- Mini servo's centre section, carrying motor, sensor and gear pins; 50,000 yearly. Datum: footprint centre, underside z=0; axes on y=0.
- Covers meet it at z=2.2 and 16.5, outline 35.5×15; upper cover's inside 33.9×13.4, with Ø3.4 posts round the screws. Four Ø1.6 screws pass at ±15.85, ±5.6.
- Motor, x=9.2: Ø12×15, flats y=±5, nose Ø4×0.7, face z=17. Its Ø3.21 pinion ends at z=19.05.
- Potentiometer, x=-6.7: 9.6 square×4.5, bush Ø3×0.8, shaft Ø2, face z=17; Ø1.6 screw at x=-13.2.
- Ø1.2 pins: x=1.85 from z=16, x=8.3 from z=19.9, centres ±0.055. Gears rest at z=18 and 21.9.
- Around them: Ø12.63 wheel, z=18.15-18.85; Ø5.6 bell cavity, z=19.25-22.05.
- Bearing, bore 4×2, 239 N: x=-6.7, z=20.1.
- Ø1.5 stop pin, radius 4.55 about x=-6.7, z=18.1-20.1: stop it 80° either side of -x against 176 N.
- Board 19.4×12.4 centred x=-6.7, top z=8.4; its two -x corners are notched 2.5 square for the screw posts.
- Lead seal 5.4×2.9 through the -x wall from z=2.2. Dripping water.

So many seats in one piece, 50,000 times a year, call for a moulding. I use nylon with 30% glass for stiffness between the gear pins. A 0.9 mm deck at z = 17 divides the room below from the gears, and stands up into the upper cover to locate it.

The second pin sits almost over the motor's pinion. I carry it on a turret that stands astride the pinion and stays within Ø5.3 inside the bell. Its roof starts at z = 19.3, so the big wheel can slide in underneath.

The pins press into hexagonal sockets 2 mm deep and 0.04 mm tight, whose corners take the displaced plastic. The bearing's boss and the motor's nose seat have small crush ribs, so they centre without a tight bore. Ribs close on the motor's flats toward the deck and take its torque.

The stop wall has a hollow seat at each end of travel. The seat is about 1.37 mm wide and touches the pin over 1.7 mm, so 176 N gives 75 MPa.

The model, in FreeCAD:

```python
"""Middle case."""

import math

import FreeCAD as App
import Part
from FreeCAD import Vector

CASE_L, CASE_W, CASE_H = 35.5, 15, 29
CASE_R = 1.2  # upright corners
WALL, TOP_WALL = 0.9, 0.8
DRAFT = 0.5  # degrees
LOWER_SEAM, UPPER_SEAM = 2.2, 16.5
SEAM_BREAK = 0.1  # edge break at the seams
LIP_PLAY = 0.05  # a side
LEAD_IN = 0.3
SEAT_ROOM, CRUSH, CRUSH_R = 0.05, 0.04, 0.4  # a side: a moulded seat stands clear of what it holds, and its crush ribs reach into it
SCREW_X, SCREW_Y = 15.85, 5.6
SCREW_CLEAR_D = 1.8
SCREW_PILOT_D = 1.35
POST_R, ROOM_R = 1.7, 0.3  # corner posts round the screws


def pitch_r(count):
    return MODULE * count / 2


MODULE = 0.3
LAST_CENTRES = 8.55
SHIFT = 0.45  # pinions outward and wheels inward, against undercut
MOTOR_PINION, PINION_2 = 8, 9  # teeth
WHEEL_1, WHEEL_3 = 41, 34
WHEEL_1_TIP_R = pitch_r(WHEEL_1) + MODULE * (1 - SHIFT)
OUTPUT_X = -6.7
PIN_A_X = OUTPUT_X + LAST_CENTRES
PIN_B_X = PIN_A_X + pitch_r(WHEEL_3) + pitch_r(PINION_2)
MOTOR_X = PIN_A_X + pitch_r(WHEEL_1) + pitch_r(MOTOR_PINION)
PIN_D = 1.2
PIN_CHAMFER = 0.12
PIN_PRESS = 0.04
EDGE = 0.1  # small corner radius, step or clearance
DECK_UNDER_Z, DECK_Z = 17, 17.9
ROOM_STEP_Z, UPPER_ROOM_L, UPPER_ROOM_W = 15.6, 32, 11.5
GEAR_1_Z, PIN_A_Z, PIN_BOSS_D = 18, 16, 2.6
TURRET_D, TURRET_L, TURRET_Z, TURRET_FOOT_Z = 5.3, 2, 21.9, 18.9
PINION_ROOM_D, PINION_ROOM_Z, PIN_B_Z = 3.5, 19.3, 19.9
WHEEL_GAP = 0.2  # at each side of the lane in which gear 1 slides under the turret's roof
POT_BOSS_D = 4.8
STOP_WALL_W, STOP_WALL_Z, STOP_SEAT_DEPTH = 11.6, 19.8, 0.45
RIB_T, MOTOR_RIB_PITCH, MOTOR_RIB_Z, POT_RIB_PITCH, BOARD_LEDGE_Y = 1, 4.4, 9.6, 5.6, 5.5
LANE_X = (PIN_A_X - WHEEL_1_TIP_R - WHEEL_GAP, PIN_A_X + WHEEL_1_TIP_R + WHEEL_GAP)
OUTPUT_Z = 20.1
STOP_PIN_D = 1.5
STOP_PIN_R = 4.55
STOP_TRAVEL = 160  # between the stop pin's two seats
LOWER_BEARING_BORE, LOWER_BEARING_WIDTH = 4, 2
MOTOR_D = 12
MOTOR_FLATS = 10
MOTOR_NOSE_D = 4
MOTOR_NOSE_H = 0.7
MOTOR_LEAD_IN = 1.5
POT_W = 9.6
POT_H = 4.5
POT_BUSH_D = 3
POT_BUSH_H = 0.8
POT_SHAFT_D = 2
POT_PLAY = 0.1
POT_SCREW_OUT = 1.7
POT_SCREW_BOSS_D = 3.2
POT_NIP = 0.1  # the boss is this much short, so that the head clamps the potentiometer
POT_Z = DECK_UNDER_Z - POT_H
POT_SCREW_X = OUTPUT_X - POT_W / 2 - POT_SCREW_OUT
BOARD_T = 0.8
BOARD_Z = 7.6
NECK_W, NECK_H = 5.4, 2.9  # as it sits in the wall's notch
SCREW_PLACES = [(sx * SCREW_X, sy * SCREW_Y) for sx in (-1, 1) for sy in (-1, 1)]


def lean(height, taper=DRAFT):
    """How far a drafted face moves over that height."""
    return height * math.tan(math.radians(taper))


def polar(radius, degrees):
    return radius * math.cos(math.radians(degrees)), radius * math.sin(math.radians(degrees))


def outline(z, corners):
    """A closed wire at height z, with rounded right-angled corners (x, y, radius)."""
    points = [Vector(x, y, z) for x, y, r in corners]
    arcs = []
    for i, (x, y, r) in enumerate(corners):
        corner = points[i]
        before = (points[i - 1] - corner).normalize() * r
        after = (points[(i + 1) % len(points)] - corner).normalize() * r
        arcs.append((corner + before, corner + (before + after) * (1 - math.sqrt(0.5)), corner + after))
    edges = []
    for arc, next_arc in zip(arcs, arcs[1:] + arcs[:1]):
        edges.append(Part.Arc(*arc).toShape())
        edges.append(Part.makeLine(arc[2], next_arc[0]))
    return Part.Wire(edges)


def case_outline(z, inset):
    x, y, r = CASE_L / 2 - inset, CASE_W / 2 - inset, CASE_R - inset
    return outline(z, [(x, y, r), (-x, y, r), (-x, -y, r), (x, -y, r)])


def room_outline(z, length, width, post_r, corner_r=ROOM_R):
    """A room's plan, with a post round each of the four screws."""
    post_x, post_y = SCREW_X - post_r, SCREW_Y - post_r
    quarter = [(length / 2, post_y, corner_r), (post_x, post_y, post_r), (post_x, width / 2, corner_r)]
    half = quarter + [(-x, y, r) for x, y, r in reversed(quarter)]
    return outline(z, half + [(-x, -y, r) for x, y, r in half])


def rib(start, end, width, wide_z, narrow_z, taper=DRAFT):
    """A rib along x, as wide as given at wide_z and narrowing toward narrow_z."""
    wide = width / 2
    narrow = wide - lean(abs(narrow_z - wide_z), taper)
    section = [(-wide, wide_z), (wide, wide_z), (narrow, narrow_z), (-narrow, narrow_z), (-wide, wide_z)]
    face = Part.Face(Part.makePolygon([Vector(start, y, z) for y, z in section]))
    return face.extrude(Vector(end - start, 0, 0))


def cross_rib(x, width, wide_z, narrow_z):
    """A rib across the case, centred on x."""
    length = CASE_W - WALL
    along = rib(-length / 2, length / 2, width, wide_z, narrow_z)
    return along.rotated(Vector(0, 0, 0), Vector(0, 0, 1), 90).translated(Vector(x, 0, 0))


def motor_room(play, height, taper=DRAFT):
    """Room for the motor's can, narrowing upward from the ends of its ribs."""
    r = MOTOR_D / 2 + play
    can = Part.makeCone(r, r - lean(height, taper), height, Vector(MOTOR_X, 0, MOTOR_RIB_Z))
    flats = rib(MOTOR_X - MOTOR_D, MOTOR_X + MOTOR_D, MOTOR_FLATS + 2 * play, MOTOR_RIB_Z, MOTOR_RIB_Z + height, taper)
    return can.common(flats)


def ribbed_bore(d, ribs, height):
    """A moulded seat round a part of diameter d."""
    seat = Part.makeCylinder(d / 2 + SEAT_ROOM, height)
    for i in range(ribs):
        x, y = polar(d / 2 - CRUSH + CRUSH_R, (i + 0.5) * 360 / ribs)
        seat = seat.cut(Part.makeCylinder(CRUSH_R, height, Vector(x, y, 0)))
    return seat


def ribbed_boss(d, ribs, height):
    """A moulded seat inside a bore of diameter d."""
    crush_ribs = []
    for i in range(ribs):
        x, y = polar(d / 2 + CRUSH - CRUSH_R, (i + 0.5) * 360 / ribs)
        crush_ribs.append(Part.makeCylinder(CRUSH_R, height, Vector(x, y, 0)))
    return Part.makeCylinder(d / 2 - SEAT_ROOM, height).multiFuse(crush_ribs).removeSplitter()


def pin_socket(height):
    """Its flats give way to the pin, and its corners take what is pushed aside, so the boss isn't stretched."""
    corner_r = (PIN_D - PIN_PRESS) / 2 / math.cos(math.radians(30))
    points = [Vector(*polar(corner_r, 60 * i), 0) for i in range(6)]
    return Part.Face(Part.makePolygon(points + points[:1])).extrude(Vector(0, 0, height))


def middle_case_skin():
    # The turret stands astride the motor pinion and carries pin B over the rim of gear 1
    height = TURRET_Z - DECK_Z
    pin_b_base = Vector(PIN_B_X, 0, DECK_Z)
    turret = Part.makeCone(TURRET_D / 2, TURRET_D / 2 - lean(height), height, pin_b_base)
    turret = turret.common(cross_rib(LANE_X[1] + TURRET_L / 2, TURRET_L, DECK_Z, TURRET_Z))
    turret = turret.fuse(Part.makeCone(PIN_BOSS_D / 2, PIN_BOSS_D / 2 - lean(height), height, pin_b_base))
    foot_h = TURRET_FOOT_Z - DECK_Z
    turret_foot = Part.makeCylinder(MOTOR_NOSE_D / 2 + WALL, foot_h, Vector(MOTOR_X, 0, DECK_Z))
    turret_foot = turret_foot.common(Part.makeBox(CASE_W, CASE_W, foot_h, Vector(LANE_X[1], -CASE_W / 2, DECK_Z)))
    turret = turret.fuse(turret_foot)

    # Boss of the lower bearing
    seat_r, seat_top = LOWER_BEARING_BORE / 2, OUTPUT_Z + LOWER_BEARING_WIDTH
    half = [(0, OUTPUT_Z), (seat_r + LEAD_IN, OUTPUT_Z), (seat_r + LEAD_IN, seat_top - 2 * LEAD_IN), (seat_r - LEAD_IN, seat_top), (0, seat_top), (0, OUTPUT_Z)]
    lead_in = Part.Face(Part.makePolygon([Vector(r, 0, z) for r, z in half])).revolve(Vector(0, 0, 0), Vector(0, 0, 1), 360)
    boss = ribbed_boss(LOWER_BEARING_BORE, 6, LOWER_BEARING_WIDTH).translated(Vector(0, 0, OUTPUT_Z)).common(lead_in)

    # Its foot, and a wall across the deck with a hollow seat for the stop pin at each end of the travel
    stops = [polar(STOP_PIN_R, 180 + side * STOP_TRAVEL / 2) for side in (-1, 1)]
    wall_h = STOP_WALL_Z - DECK_Z
    foot = Part.makeBox(POT_BOSS_D, STOP_WALL_W, wall_h, Vector(stops[0][0] + STOP_PIN_D / 2 - STOP_SEAT_DEPTH, -STOP_WALL_W / 2, DECK_Z))
    for x, y in stops:
        foot = foot.cut(Part.makeCylinder(STOP_PIN_D / 2, wall_h, Vector(x, y, DECK_Z)))
    foot = foot.fuse(Part.makeCylinder(POT_BOSS_D / 2, OUTPUT_Z - DECK_Z, Vector(0, 0, DECK_Z)))
    foot = foot.cut(Part.makeBox(CASE_W, CASE_W, OUTPUT_Z - DECK_Z, Vector(LANE_X[0] - OUTPUT_X, -CASE_W / 2, DECK_Z)))
    boss = boss.fuse(foot).translated(Vector(OUTPUT_X, 0, 0))

    skin = Part.makeLoft([
        case_outline(LOWER_SEAM, SEAM_BREAK),
        case_outline(LOWER_SEAM + SEAM_BREAK, lean(SEAM_BREAK)),
        case_outline(UPPER_SEAM, lean(UPPER_SEAM - LOWER_SEAM)),
    ], True, True)

    # The deck stands up into the top case and locates it
    inset = 2 * (TOP_WALL + LIP_PLAY)
    deck_l, deck_w, deck_post_r = CASE_L - inset, CASE_W - inset, POST_R + LIP_PLAY
    deck = Part.makeLoft([
        room_outline(UPPER_SEAM, deck_l, deck_w, deck_post_r),
        room_outline(DECK_Z - LEAD_IN, deck_l, deck_w, deck_post_r),
        room_outline(DECK_Z, deck_l - 2 * LEAD_IN, deck_w - 2 * LEAD_IN, deck_post_r + LEAD_IN, 0.001),  # its corners all but end in points
    ], True, True)
    pin_a_boss = Part.makeCylinder(PIN_BOSS_D / 2, GEAR_1_Z - DECK_Z, Vector(PIN_A_X, 0, DECK_Z))
    skin = skin.fuse(deck).multiFuse([turret, boss, pin_a_boss]).removeSplitter()

    # Sockets of the gear pins
    for x, floor, top in ((PIN_A_X, PIN_A_Z, GEAR_1_Z), (PIN_B_X, PIN_B_Z, TURRET_Z)):
        skin = skin.cut(pin_socket(top - floor).translated(Vector(x, 0, floor)))
        skin = skin.cut(Part.makeCone(PIN_D / 2 - PIN_PRESS, PIN_D / 2 + PIN_CHAMFER, LEAD_IN, Vector(x, 0, top - LEAD_IN)))
    return skin


ledge_z = BOARD_Z + BOARD_T

# Room for motor, potentiometer and board
room_l, room_w = CASE_L - 2 * WALL, CASE_W - 2 * WALL
room_lean = lean(ROOM_STEP_Z - LOWER_SEAM)
room = Part.makeLoft([
    room_outline(LOWER_SEAM, room_l, room_w, POST_R),
    room_outline(ROOM_STEP_Z, room_l - 2 * room_lean, room_w - 2 * room_lean, POST_R + room_lean, ROOM_R - room_lean),
], True, True)
upper_room = Part.Face(room_outline(ROOM_STEP_Z, UPPER_ROOM_L, UPPER_ROOM_W, POST_R + TOP_WALL, EDGE))
room = room.fuse(upper_room.extrude(Vector(0, 0, DECK_UNDER_Z - ROOM_STEP_Z)))

# A partition, two ribs on each flat and one at the end; they close on the can toward the deck
motor_ribs = cross_rib(MOTOR_X - MOTOR_D / 2 - RIB_T / 2 + 2 * CRUSH, RIB_T, DECK_UNDER_Z, MOTOR_RIB_Z).multiFuse([
    cross_rib(MOTOR_X - MOTOR_RIB_PITCH / 2, RIB_T, DECK_UNDER_Z, MOTOR_RIB_Z),
    cross_rib(MOTOR_X + MOTOR_RIB_PITCH / 2, RIB_T, DECK_UNDER_Z, MOTOR_RIB_Z),
    rib(MOTOR_X + MOTOR_D / 2 - RIB_T, CASE_L / 2 - WALL / 2, RIB_T, DECK_UNDER_Z, MOTOR_RIB_Z),
])
motor_ribs = motor_ribs.cut(motor_room(lean(DECK_UNDER_Z - MOTOR_RIB_Z) - CRUSH, DECK_UNDER_Z - MOTOR_RIB_Z))
motor_ribs = motor_ribs.cut(motor_room(LEAD_IN, MOTOR_LEAD_IN, 20))

# These key the potentiometer, and the board bears on their ends
pot_ribs = cross_rib(OUTPUT_X - POT_RIB_PITCH / 2, RIB_T, DECK_UNDER_Z, ledge_z).fuse(
    cross_rib(OUTPUT_X + POT_RIB_PITCH / 2, RIB_T, DECK_UNDER_Z, ledge_z))
key_y, ledge_y = POT_W / 2 + POT_PLAY, BOARD_LEDGE_Y
half = [(ledge_y, ledge_z), (key_y + lean(POT_H), POT_Z), (key_y, DECK_UNDER_Z)]
section = half + [(-y, z) for y, z in reversed(half)] + half[:1]
pot_room = Part.Face(Part.makePolygon([Vector(0, y, z) for y, z in section])).extrude(Vector(-CASE_L, 0, 0))
pot_ribs = pot_ribs.cut(pot_room)

# Boss of the screw that holds the potentiometer up
boss_z = POT_Z + POT_NIP
boss_h = DECK_UNDER_Z - boss_z
pot_screw_boss = Part.makeCone(POT_SCREW_BOSS_D / 2 - lean(boss_h), POT_SCREW_BOSS_D / 2, boss_h, Vector(POT_SCREW_X, 0, boss_z))
pot_screw_boss = pot_screw_boss.fuse(rib(-(CASE_L - WALL) / 2, POT_SCREW_X, RIB_T, DECK_UNDER_Z, boss_z))

# Boss under the socket of pin A
pin_boss_h = DECK_UNDER_Z - PIN_A_Z + TOP_WALL
pin_boss = Part.makeCylinder(PIN_BOSS_D / 2 - EDGE, pin_boss_h, Vector(PIN_A_X, 0, DECK_UNDER_Z - pin_boss_h))

# The ribs and bosses are left standing in the room
for standing in (motor_ribs, pot_ribs, pot_screw_boss, pin_boss):
    room = room.cut(standing)
case = middle_case_skin().cut(room)

case = case.cut(Part.makeCylinder(SCREW_PILOT_D / 2, DECK_Z - POT_Z, Vector(POT_SCREW_X, 0, boss_z)))
case = case.cut(Part.makeCone(SCREW_CLEAR_D / 2, SCREW_PILOT_D / 2, LEAD_IN, Vector(POT_SCREW_X, 0, boss_z)))

# Ribbed seats centre the potentiometer's bush and the motor's nose; their shafts pass on through the deck
for x, d, height in ((OUTPUT_X, POT_BUSH_D, POT_BUSH_H), (MOTOR_X, MOTOR_NOSE_D, MOTOR_NOSE_H)):
    place = Vector(x, 0, DECK_UNDER_Z)
    case = case.cut(ribbed_bore(d, 4, height + EDGE).translated(place))
    case = case.cut(Part.makeCone(d / 2 + LEAD_IN, d / 2 - EDGE, LEAD_IN + EDGE, place))
case = case.cut(Part.makeCylinder(POT_SHAFT_D / 2 + POT_PLAY, CASE_H, Vector(OUTPUT_X, 0, DECK_UNDER_Z)))
for x, r in ((MOTOR_X, PINION_ROOM_D / 2), (PIN_B_X, PIN_BOSS_D / 2 + EDGE)):
    case = case.cut(Part.makeCylinder(r, PINION_ROOM_Z - DECK_UNDER_Z, Vector(x, 0, DECK_UNDER_Z)))

height = UPPER_SEAM - LOWER_SEAM
for x, y in SCREW_PLACES:
    case = case.cut(Part.makeCone(SCREW_CLEAR_D / 2 + lean(height), SCREW_CLEAR_D / 2, height, Vector(x, y, LOWER_SEAM)))
case = case.cut(Part.makeBox(4 * WALL, NECK_W, NECK_H, Vector(-CASE_L / 2 - 2 * WALL, -NECK_W / 2, LOWER_SEAM)))  # notch for the grommet

result = case.removeSplitter()
Part.show(result)
```
